Design the outer link of a wafer robot's arm; 50 a year. Datum is the wrist axis at the link's underside; the elbow axis is at x = 160.

At the elbow it sits on a sleeve with a 24 mm spigot, 2 mm high, four M3 threads on a 32 mm circle at 45°, and a 3 mm dowel at x = 176. At the wrist it carries a post with a 28 mm foot and three M3 threads on a 20 mm circle, at 60°, 180° and 300°. A 3 mm vacuum tube, in one arm with a 2 mm sensor lead, comes up through the elbow, passes over the wheel there and leaves by a slot in the post's foot, which faces the elbow.

Inside runs a 9 mm belt, from a wrist wheel 66.1 mm across its flange to a 20-tooth wheel at the elbow. Two idlers at (120, ±16), clamped by M3 screws at (118, ±16), press it out to y = ±31.4. The wheels need 23 mm of height above the floor, screw heads included.

A 3 mm top closes it; the hand turns 36 mm above datum. The other arm's wrist is 90 mm away. Belt pull is 170 N; hand and wafer weigh 8 N and tilt the wrist by 1.1 N m. Dust must stay inside.

The belt has to be enclosed yet reachable from above, so the link is a trough, milled from a 6061-T6 block in two set-ups and anodised.

The wrist end has 40 mm radius outside and 37 inside, 3.9 mm clear of the wheel's flange. Two such wrists side by side keep 10 mm apart. The elbow end has 36 mm; the idlers' belt sets it, passing about 2.6 mm from the wall.

The walls are 3 mm, the floor 5 mm and the height 31 mm, which leaves 3 mm over the screw heads, 6 mm over the elbow wheel for tube and lead, and 2 mm between top and hand. Link, top and wrist parts weigh about 7 N, 0.1 m from the elbow. Bending there is 8 × 0.16 + 1.1 + 7 × 0.1 = 3.1 N m, under 3 MPa in this section.

The floor holds the precise places: a 28 mm seat, 2 mm deep, for the post, and a 24 mm bore with a dowel hole for the sleeve. It also has the idlers' M3 threads. Four 8 mm posts inside the belt loop and two bosses on the walls are tapped M3 for the top.

CAD program (CadQuery, mm):

```python
"""Forearm."""

import math
import cadquery as cq

DOWEL = 3
LINK = 160
BIG_R = 40
SMALL_R = 36
LINK_WALL = 3
FOREARM_H = 31
FOREARM_FLOOR = 5
SLEEVE_PILOT = 24
SLEEVE_PCD = 32
POST_FOOT = 28
POST_PCD = 20
POST_SEAT = 2
IDLERS = [(120, -16), (120, 16)]
ECCENTRIC = 2
LID_POSTS, LID_POST_D, LID_BOSS_X = [(x, y) for x in (45, 88) for y in (-16, 16)], 8, 148
SCREW = 3
PITCH = 0.5
CLEARANCE = 3.4

IDLER_SCREWS = [(x - ECCENTRIC, y) for x, y in IDLERS]
LID_BOSS_Y = BIG_R + (SMALL_R - BIG_R) * LID_BOSS_X / LINK - 4.5
LID_BOSSES = [(LID_BOSS_X, -LID_BOSS_Y), (LID_BOSS_X, LID_BOSS_Y)]


def stadium(r1, r2, span, z=0):
    """The outline round two circles."""
    lean = math.asin((r1 - r2) / span)
    ax, ay = r1 * math.sin(lean), r1 * math.cos(lean)
    bx, by = span + r2 * math.sin(lean), r2 * math.cos(lean)
    return (
        cq.Workplane("XY", origin=(0, 0, z))
        .moveTo(ax, -ay)
        .lineTo(bx, -by)
        .threePointArc((span + r2, 0), (bx, by))
        .lineTo(ax, ay)
        .threePointArc((-r1, 0), (ax, -ay))
        .close()
    )


def by_lid_boss(edge):
    c = edge.Center()
    return any(math.dist((c.x, c.y), p) < 4 for p in LID_BOSSES)


# A hollow link with posts and bosses for its top
boss = (
    cq.Workplane(cq.Plane((LID_BOSS_X, LID_BOSS_Y, FOREARM_FLOOR), (0, 1, 0), (0, 0, 1)))
    .circle(3.5)
    .extrude(FOREARM_H)
)
posts = (
    cq.Workplane("XY", origin=(0, 0, FOREARM_FLOOR))
    .pushPoints(LID_POSTS)
    .circle(LID_POST_D / 2)
    .extrude(FOREARM_H)
)
pocket = (
    stadium(BIG_R - LINK_WALL, SMALL_R - LINK_WALL, LINK, FOREARM_FLOOR)
    .extrude(FOREARM_H)
    .cut(boss)
    .cut(boss.mirror("XZ"))
    .edges("|Z")
    .filter(by_lid_boss)
    .fillet(5.5)
    .cut(posts)
)
link = stadium(BIG_R, SMALL_R, LINK).extrude(FOREARM_H).cut(pocket)

# Blind threads for the lid, each with its pilot beyond it
core = (SCREW - PITCH) / 2
pilot_end = -8 - 2.5 * PITCH
thread = (
    cq.Workplane("XZ")
    .polyline([
        (0, 0),
        (SCREW / 2, 0),
        (SCREW / 2, -8),
        (core, -8),
        (core, pilot_end),
        (0, pilot_end - 0.6 * core),
    ])
    .close()
    .revolve(360, (0, 0), (0, 1))
    .val()
)
link = link.cut(
    cq.Workplane("XY", origin=(0, 0, FOREARM_H))
    .pushPoints(LID_POSTS + LID_BOSSES)
    .eachpoint(lambda loc: thread.moved(loc))
)

# The seat of the pivot post, with a flat floor and a lead-in
post_seat = (
    cq.Workplane("XZ")
    .polyline([
        (0, FOREARM_FLOOR - POST_SEAT),
        (POST_FOOT / 2, FOREARM_FLOOR - POST_SEAT),
        (POST_FOOT / 2, FOREARM_FLOOR - 0.5),
        (POST_FOOT / 2 + 0.5, FOREARM_FLOOR),
        (0, FOREARM_FLOOR),
    ])
    .close()
    .revolve(360, (0, 0), (0, 1))
)
link = link.cut(post_seat)

# Post screws, and the threads that clamp the idlers
link = (
    link.faces("<Z")
    .workplane(origin=(0, 0, 0))
    .polarArray(POST_PCD / 2, 60, 360, 3)
    .cskHole(CLEARANCE, 2.24 * SCREW, 90)
    .faces("<Z")
    .workplane(origin=(0, 0, 0))
    .pushPoints(IDLER_SCREWS)
    .hole(SCREW)
)

# Sleeve pilot, screws and dowel
link = (
    link.faces("<Z")
    .workplane(origin=(LINK, 0, 0))
    .cskHole(SLEEVE_PILOT, SLEEVE_PILOT + 1, 90)
    .faces("<Z")
    .workplane(origin=(LINK, 0, 0))
    .polarArray(SLEEVE_PCD / 2, 45, 360, 4)
    .hole(CLEARANCE)
    .faces("<Z")
    .workplane(origin=(LINK, 0, 0))
    .pushPoints([(SLEEVE_PCD / 2, 0)])
    .cskHole(DOWEL, DOWEL + 0.6, 90)
)

result = link
```
